When the motor of a strapping tool stops, the strap tries to turn the gears back. A one-way clutch on the pinion then locks to this wheel, and a pawl holds it.
- Clutch: needle type, 10 mm outside and 12 mm long, pressed in. Its needles need a stiff, round seat.
- Holding torque: 0.66 N m, with shocks as the motor stops.
- Pawl: 6 mm thick, at 2 to 8 mm from the wheel's inner end. Its nose pushes square to the radius, 10.7 mm from the axis.
- Room: a clip on the next axle leaves 26 mm across.
- The pinion turns 547 times for one turn of the 64 mm feed wheel. The strap may slip back 0.1 mm at most while the pawl finds a tooth.
- The user lifts the pawl under load, many times a day.

Make 1,000 a year.

Slip decides the number of teeth. With ten, the wheel turns back 36° at worst, and the strap moves 201 mm / 547 / 10 = 0.04 mm. More teeth would be finer than needed, and weaker.

The wheel is 24 mm across. Its roots are drawn sharp at 17 mm, and rounding them brings them out to 18 mm. That leaves 4 mm of steel round the clutch, so its seat stays round. The holding faces are radial, so the pawl neither climbs out nor jams as it is lifted. Each tip has a land about 1 mm wide, and the roots are rounded to 1.3 mm against cracks from the shocks. The pawl pushes with only 0.66 / 0.0107 = 62 N.

Sliding under load wears the edges, so I use O1 tool steel: teeth milled, then hardened, and the 9.98 mm bore ground afterwards to press on the clutch. Teeth and bore both run the full 12 mm, the clutch's length.

The part in CadQuery (millimetres):

```python
"""Ratchet wheel."""

from math import cos, hypot, radians, sin
import cadquery as cq


def polar(r, angle):
    return r * cos(radians(angle)), r * sin(radians(angle))


PRESS = 0.02
RATCHET_TEETH = 10
RATCHET_R = 12
RATCHET_ROOT = 8.5
CLUTCH = (6, 10, 12)

step = 360 / RATCHET_TEETH
corners = [
    c
    for k in range(RATCHET_TEETH)
    for c in (
        polar(RATCHET_ROOT, k * step),
        polar(RATCHET_R, k * step),
        polar(RATCHET_R, k * step + 5),
    )
]

result = (
    cq.Workplane("XY")
    .polyline(corners)
    .close()
    .extrude(CLUTCH[2])
    # round the tooth roots
    .edges("|Z")
    .filter(lambda e: hypot(e.Center().x, e.Center().y) < (RATCHET_ROOT + RATCHET_R) / 2)
    .fillet(1.3)
    # bore
    .faces(">Z")
    .workplane(origin=(0, 0, 0))
    .hole(CLUTCH[1] - PRESS)
)
```
